We need the carrying handle for the tail of an 18 kg robotic mower. One hand lifts it, with the nose hanging down; allow 350 N for a jerk, pulling straight away from the chassis.

Datum: the centre of the line of four chassis bosses, whose end faces lie in one upright plane. The bosses stand 68 and 81 mm to each side and are cored for 4.2 mm thread-forming screws. The chassis wall is 11 mm beyond that plane.

- Leave room for four fingers: 85 mm wide, 25 mm deep from the boss plane.
- Carry a brass touch plate, 80 x 14 x 0.5 mm, close to the fingers but out of the rain's direct path. Its 1.5 mm lead leaves toward the chassis, between the two bosses of one side.
- The moving shell above limits you to 20 mm above the datum line.

It lives outdoors. 10,000 a year.

The pull is taken as a beam on the inner screws, 136 mm apart: 350 × 136 / 4 = 11.9 N m at mid-span. A channel 25 mm wide and 16 mm deep with 3.5 mm walls sees about 30 MPa there, which glass-filled nylon carries even when damp.

It is injection moulded. The channel opens away from the chassis, so the cavity forms the smooth side for the fingers and a plain core forms the inside, without slides. The grip stands 26 mm off the boss plane, and the opening narrows from 116 mm at the feet to 92 mm at the grip.

The touch plate lies on the channel's floor, behind 3.5 mm of plastic from the fingers and sheltered by the side walls. Each foot has two 4.6 mm screw holes; one foot also has a 3 mm hole midway between them for the lead. The body reaches less than 13 mm above the line, well clear of the shell.

CAD program (build123d, mm):

```python
"""Handle. A channel that bridges from foot to foot."""

import math
from build123d import *

WALL = 3.5
DRAFT = 1.5
COVE = 2
SIDES = (-1, 1)  # right, left
HANDLE_Y = (68, 81)
HANDLE_W = 24
GRIP_Z = 26
HANDLE_LEAD_Y = sum(HANDLE_Y) / 2
CUT = Mode.SUBTRACT


def tan(degrees):
    return math.tan(math.radians(degrees))


def rounded(corners, plane=Plane.XY):
    """A flat outline from corners (u, v, radius)."""
    face = Face(Wire.make_polygon([c[:2] for c in corners]))
    for u, v, radius in corners:
        if radius:
            face = face.fillet_2d(radius, [face.vertices().sort_by_distance((u, v, 0))[0]])
    return plane * face


def peg(d, z0, z1, draft=0.55, mode=Mode.ADD):
    """A boss, pin or hole, d across at z0, that narrows by the draft toward z1."""
    length, plane = abs(z1 - z0), Plane((0, 0, z0), x_dir=(1, 0, 0), z_dir=(0, 0, z1 - z0))
    add(Solid.make_cone(d / 2, d / 2 - length * tan(draft), length, plane) if draft else Solid.make_cylinder(d / 2, length, plane), mode=mode)


def bore(d, z0, z1, draft=0.0):
    peg(d, z0, z1, draft, CUT)


def corners_of(solid, where, inside=True):
    """The sharp inside (or outside) corners of a solid whose middle lies where asked."""
    normals = {}
    for face in solid.faces():
        for edge in face.edges().filter_by(lambda e: where(e @ 0.5)):
            normals.setdefault(edge, []).append(face.normal_at(edge @ 0.5))
    sharp = {edge: pair[0] - pair[1] for edge, pair in normals.items() if len(pair) == 2 and pair[0].get_angle(pair[1]) > 30}
    return [edge for edge, aside in sharp.items() if solid.is_inside(edge @ 0.5 + aside * 0.05) == inside]


def level(z):
    return lambda at: abs(at.Z - z) < 0.01


def plan(x0, x1, w0, w1, r0, r1, z, grow=0.0):
    """An outline with round corners at height z, grown all round."""
    corners = [(x0 - grow, -w0 - grow, r0 + grow), (x1 + grow, -w1 - grow, r1 + grow), (x1 + grow, w1 + grow, r1 + grow), (x0 - grow, w0 + grow, r0 + grow)]
    return rounded(corners, Plane.XY.offset(z))


def tower(outline, z0, z1, grow=0.0, draft=DRAFT):
    """The outline, true at z0, drawn in by the draft toward z1 (or out, if the draft is negative)."""
    if draft < 0:
        return tower(outline, z1, z0, grow - abs(z1 - z0) * tan(draft), -draft)
    face = plan(*outline, z0, grow)
    return Solid.extrude_taper(face if z1 > z0 else -face, (0, 0, z1 - z0), draft)


def handle_bridge(depth):
    """The handle as a solid, depth inside its outer surface; z points back from the chassis."""
    half = [(46 + depth * 0.64, GRIP_Z + depth), (58 + depth * 0.64, depth), (95, depth), (95, 10 + 3 * depth), (64, 42 + 3 * depth)]
    side = Plane.XZ.offset(-20) * Face(Wire.make_polygon([*half, *[(-x, z) for x, z in half[::-1]]]))
    with BuildPart() as body:
        add(Solid.extrude(side, (0, -40, 0)) & tower((-91, 91, HANDLE_W / 2, HANDLE_W / 2, 8, 8), -1, 60, -depth, -1))
        fillet(corners_of(body.part, level(GRIP_Z + depth)), COVE + depth)
        fillet(corners_of(body.part, lambda at: at.Z < depth + 0.1 and abs(at.X) < 61, False), COVE + WALL - depth)
        fillet(corners_of(body.part, level(GRIP_Z + depth), False), 1.5 * WALL - depth)
    return body.part


with BuildPart() as handle:
    add(handle_bridge(0))
    add(handle_bridge(WALL), mode=CUT)
    with Locations((HANDLE_LEAD_Y, 0)):  # for the lead of the touch plate
        bore(3, 0, WALL)
    with Locations(*[(way * y, 0) for way in SIDES for y in HANDLE_Y]):
        bore(4.6, 0, WALL)

result = handle.part
```
